On a bee smoker's lid, this ring joins the smoke nozzle to the pot's mouth, seals there and holds the lid shut by friction after a 40 N push. Heights are below the nozzle's base plane. The mouth is a steel cone of 3.5 degrees a side, its edge 3.5 mm down; the seal belongs 15.8 mm down, where the cone's outside diameter is 101.6 mm, and a bead of 105 mm diameter is centred 20.5 mm down. The nozzle's 0.46 mm rim folds round an edge of 55.3 mm radius and grips 2 mm of it from below. A hinge leaf with two flat tabs, 52.2 mm from the axis and 8 degrees to each side of the hinge line, takes 3 mm rivets 8 mm down, whose ends must clear the mouth. It gets hot and is used outdoors; 10,000 a year.

The ring should give a little as it wedges, so I roll it from thin strip: DC01, 0.46 mm, tinned. Its bore is 101.6 mm, to meet the cone at the height asked. The lower edge is hemmed outward 3.5 mm high, which makes a smooth, stiff sealing edge and ends 16.5 mm down, above the bead. The top turns out as a flat flange to 55.3 mm radius, for the nozzle's rim to fold round.

The strip's ends need a joint that stands the heat. One end runs on as a 26 mm tongue under the hinge leaf, so the leaf's two rivets close the ring as well. The tongue lies only between hem and flange, which keeps both folds thin enough to form.

Two 6 mm dimples push both layers outward, level with the hem. The leaf's tabs lie on them, 52.2 mm from the axis, and the rivets' ends sit in the hollows, clear of the mouth.

The part in CadQuery (millimetres):

```python
"""Collar."""

import math
import cadquery as cq

TIN = 0.46
PLATE = 1.52
RIVET_HOLE = 3.2
COLLAR_R, COLLAR_H, COLLAR_HEM = 50.8, 16.5, 3.5
COLLAR_LAP, DIMPLE_D = 26, 6  # under the lid leaf
FLANGE_R = 56
LID_RIVET_Z = -8
LID_RIVET_ANGLE = 8


def sin(angle):
    return math.sin(math.radians(angle))


def cos(angle):
    return math.cos(math.radians(angle))


def on_wall(angle, z, radius):
    """A place on a round wall, with z pointing outward."""
    return cq.Plane(
        origin=(radius * cos(angle), radius * sin(angle), z),
        xDir=(0, 0, -1),
        normal=(cos(angle), sin(angle), 0),
    )


LID_RIVETS = [(side * LID_RIVET_ANGLE, LID_RIVET_Z) for side in (-1, 1)]
TONGUE = (COLLAR_HEM + TIN - COLLAR_H, -3 * TIN)  # between hem and flange

lap = math.degrees(COLLAR_LAP / COLLAR_R)
flange_end = FLANGE_R - 1.5 * TIN
hem_bend = 1.5 * TIN - COLLAR_H

# flange, wall, hem
collar = (
    cq.Workplane("XZ")
    .moveTo(flange_end, 0)
    .lineTo(COLLAR_R + 2 * TIN, 0)
    .tangentArcPoint((COLLAR_R, -2 * TIN), relative=False)
    .lineTo(COLLAR_R, hem_bend)
    .threePointArc((COLLAR_R + 1.5 * TIN, -COLLAR_H), (COLLAR_R + 3 * TIN, hem_bend))
    .lineTo(COLLAR_R + 3 * TIN, COLLAR_HEM - COLLAR_H)
    .lineTo(COLLAR_R + 2 * TIN, COLLAR_HEM - COLLAR_H)
    .lineTo(COLLAR_R + 2 * TIN, hem_bend)
    .threePointArc((COLLAR_R + 1.5 * TIN, TIN - COLLAR_H), (COLLAR_R + TIN, hem_bend))
    .lineTo(COLLAR_R + TIN, -2 * TIN)
    .tangentArcPoint((COLLAR_R + 2 * TIN, -TIN), relative=False)
    .lineTo(flange_end, -TIN)
    .close()
    .revolve(360, (0, 0, 0), (0, 1, 0))
)

# one end runs on as a tongue over the other; both plies are drawn as one
tongue = (
    cq.Workplane("XZ")
    .moveTo(COLLAR_R + TIN / 2, TONGUE[0])
    .rect(1.5 * TIN, TONGUE[1] - TONGUE[0], centered=False)
    .revolve(lap, (0, 0, 0), (0, 1, 0))
    .rotate((0, 0, 0), (0, 0, 1), -lap / 2)
)
collar = collar.union(tongue)


def dimple(at, top, r):
    base = on_wall(*at, COLLAR_R + top - 2 * TIN)
    return cq.Workplane(obj=cq.Solid.makeCone(r + 2 * TIN, r, 2 * TIN, base.origin, base.zDir))


# Both plies are dimpled out level with the hem: the lid leaf lies on the dimples, and the rivets' ends lie in them
for at in LID_RIVETS:
    collar = collar.union(dimple(at, 3 * TIN, DIMPLE_D / 2 + TIN))
    collar = collar.cut(dimple(at, TIN, DIMPLE_D / 2))
    collar = collar.cut(cq.Workplane(on_wall(*at, COLLAR_R)).circle(RIVET_HOLE / 2).extrude(2 * PLATE))

result = collar
```
